Four equal posts hold a robot's top plate above its cargo floor, beside and behind the bay. The faces that they join are level and 288 mm apart. Each plate is 3 mm thick and is held by one M5 × 16 screw on the post's axis, at each end.

Room is tightest at the post centred 154 mm to the side and 30 mm in front of the robot's axis. There the bay's wall stands 139 mm to the side of that axis, and a curved door track at the post's foot has an inner wall of 170 mm radius about it. Cables are tied along some of the posts.

A guest's lean of 50 N on the head comes to about 12 N sideways a post. We need 8,000 a year, and the lengths must match so that the top plate sits level.

Length and squareness matter here more than strength, with 12 N on each post. Standard 20 mm square aluminium profile with 6 mm slots, in 6063-T6, is sawn to 288 mm. The only other work is an M5 thread in each end of its centre bore.

The threads are 15 mm deep. A 16 mm screw through a 3 mm plate reaches 13 mm in, so it clamps before it bottoms.

The room settles the section. A 20 mm post at (154, 30) starts 5 mm off the bay's wall, and its far corner lies at a radius of 169 mm, just inside the track. The corner of a 25 mm profile would lie at 172 mm and foul it. The open slots also keep the mass down, and the square sides give cable ties a firm seat.

The model, in CadQuery:

```python
"""Upper post."""

import cadquery as cq

PLATE_T = 3
FLOOR_Z = 597
DRIVE_Z = 888
FLOOR_TOP = FLOOR_Z + PLATE_T

POST_SLOT = [(10, -9.2), (10, -3.1), (8.2, -3.1), (8.2, -5.9), (7, -5.9), (3.9, -2.8)]  # half a side of the 20 x 20 profile, slot 6
POST_SIDE = POST_SLOT + [(x, -y) for x, y in POST_SLOT[::-1]]
POST_OUTLINE = [p for turn in (lambda x, y: (x, y), lambda x, y: (-y, x), lambda x, y: (-x, -y), lambda x, y: (y, -x)) for p in (turn(*q) for q in POST_SIDE)]
length = DRIVE_Z - FLOOR_TOP

profile = (
    cq.Workplane("XY")
    .polyline(POST_OUTLINE)
    .close()
    .moveTo(0, 0)
    .circle(2.1)
    .extrude(length)
)
profile = profile.cut(cq.Workplane("XY").circle(5 / 2).extrude(15))
profile = profile.cut(cq.Workplane("XY", origin=(0, 0, length)).circle(5 / 2).extrude(-15))

result = profile
```
